Wanted: a tool that comes down with a moving head and wipes a carton's 15 mm tuck over an anvil, then holds it there.

Sizes start at the carton's front corner at its bottom crease, x along the carton, y rearward, and z from the head's underside.

- The head offers two M5 threads at (−84, 150) and (−84, 168). Its front edge there is at y 140.
- The tuck lies between y 0 and 70, hinged at about x −45. The anvil's face is at x −44, and its own slots let it be set in as far as x −42.5. The card is 0.5 thick.
- The wiping face must be adjustable by 4 mm either way in x.
- Curved guides later pass beneath, their tops 20 below the head's underside, and take the tuck over.
- The head can press with 295 N.
- Quantity: 60 a year.

The threads lie far behind the tuck, so the tool has to reach forward 136 mm from the head's edge. A flat strip would bend. I fold 3 mm 304 into an angle, and the leg that wipes the tuck also stiffens the reach.

The leg hangs 19 mm down: 15 for the tuck and 4 over, and still 1 mm above the guides, so they take the tuck before it springs back. Its face stands at x −47, 3 mm from the anvil.

The angle runs from y 4 to 177 and is 50 mm wide on top. Two slots, 5.5 wide with 8 mm of travel, give the adjustment. Toward the anvil only 2.5 mm of it is free, as the card takes 0.5 of the gap. Set further in, the blade would pinch the tuck and then come down on the anvil, so for the last 1.5 mm the anvil must first be moved in by as much.

If the head's full 295 N met the far end, the moment at the head's edge would be 40 N m. The section modulus is about 290 mm³, so the stress is 138 MPa. An angle also bends askew, which raises it to about 160, still below the yield of 304.

CAD program (build123d, mm):

```python
"""Tuck blade. It comes down beside the raised anvil, wipes the tuck down, and holds it there until the guides take over."""

from build123d import *

CARTON_W = 45
TUCK = 15
TRIM = 8
BLADE_U, BLADE_H, BLADE_T, BLADE_BOLTS = -CARTON_W - 2, TUCK + 4, 3, [(-84, 150), (-84, 168)]
CLEAR = {3: 3.4, 4: 4.5, 5: 5.5, 6: 6.6, 8: 9, 10: 11}
Y = Vector(0, 1, 0)
Z = Vector(0, 0, 1)
CUT = Mode.SUBTRACT


def strip(points, t, radii=None):
    """Section of a bent sheet, t thick to the left of the line through points; the inner radii are t unless given."""
    line = [Vector(p) for p in points]
    left = [Z.cross(b - a).normalized() for a, b in zip(line, line[1:])]
    other = [line[0] + left[0] * t, *[p + (a + b) * t / (1 + a.dot(b)) for p, a, b in zip(line[1:], left, left[1:])], line[-1] + left[-1] * t]
    bends = [(r, a.cross(b).Z > 0) for r, a, b in zip(radii or [t] * len(line), left, left[1:])]
    with BuildSketch() as section:
        with BuildLine():
            FilletPolyline(line, radius=[r + t * outside for r, outside in bends])
            FilletPolyline(other, radius=[r + t * (not outside) for r, outside in bends])
            Line(line[0], other[0])
            Line(line[-1], other[-1])
        make_face()
    return section.sketch


u, v = BLADE_BOLTS[1]
with BuildPart() as blade:
    extrude(Plane.XZ.offset(-4) * strip([(BLADE_U, -BLADE_H), (BLADE_U, 0), (u - 13, 0)], BLADE_T), v + 5, dir=Y)
    with BuildSketch():
        with Locations(*BLADE_BOLTS):
            SlotCenterToCenter(TRIM, CLEAR[5])
    extrude(amount=-BLADE_T, mode=CUT)

result = blade.part
```
